In a hand-held pipette, this part links the button's shaft to the piston rod, so that the return spring lifts both. Measured down from the shaft's end, a 2 mm steel rod begins at 3 mm; the spring (5.4 mm inside, 6.4 mm outside, 67 mm long when free) pushes up at 2 mm and stands on a seat at 48.6 mm, from which a fixed stem rises inside it to 33.6 mm; the part travels 21 mm down through a passage at least 6.8 mm wide. The shaft, 5.2 mm across, turns against it under up to 4.2 N when the volume is set, which should cost little torque, and presses it with up to 14 N; seal friction pulls on the rod with at most 3 N, steam at 121 °C reaches everything, and 40,000 are needed a year.

Three things meet here: a thin rod, a long spring and a shaft that must turn freely. The part is injection moulded in PPS-GF40, which stays stiff in steam, directly over the rod. The rod sits 8 mm deep, so 3 N over π × 2 × 8 = 50 mm² is only 0.06 MPa.

The free spring is eleven times as long as its 5.9 mm mean diameter and would buckle. A stem 4.9 mm across therefore fills its upper 9 mm. With draft it reaches 5.07 mm at the flange, still clear of the coils. At full press, 33.6 − 21 − 11 = 1.6 mm remains above the fixed stem.

The flange is as wide as the spring, 6.4 mm, and keeps at least 0.2 mm a side in the passage. On it stands a pip, 1.6 mm across at its top, which alone touches the shaft. At a friction of 0.3 it costs at most 4.2 × 0.3 × 0.8 = 1 N mm. Under 14 N it bears 14 / 2.0 = 7 MPa.

The model, in OpenSCAD:

```openscad
// Piston head. z runs up from the stem's lower end; the shaft's end is at z = 11.

$fn = 96;

DRAFT = 0.55;
LEAN = tan(DRAFT);
ROD_D = 2;
PISTON_HEAD_LENGTH = 11;
PISTON_FLANGE = 2;
ROD_GRIP = 8;
STEM_D = 4.9;

flange = PISTON_HEAD_LENGTH - PISTON_FLANGE;
pip = PISTON_HEAD_LENGTH - 0.6;
eps = 0.01;

difference() {
    rotate_extrude()
        polygon([
            [0, 0],
            // stem with draft, wider toward the flange
            [STEM_D / 2, 0],
            [STEM_D / 2 + LEAN * flange, flange],
            [3.2, flange],
            [3.2, pip - 0.4],
            [2.8, pip],
            [1, pip],
            [0.8, PISTON_HEAD_LENGTH],
            [0, PISTON_HEAD_LENGTH]
        ]);
    translate([0, 0, -eps])
        cylinder(d = ROD_D, h = ROD_GRIP + eps);
}
```
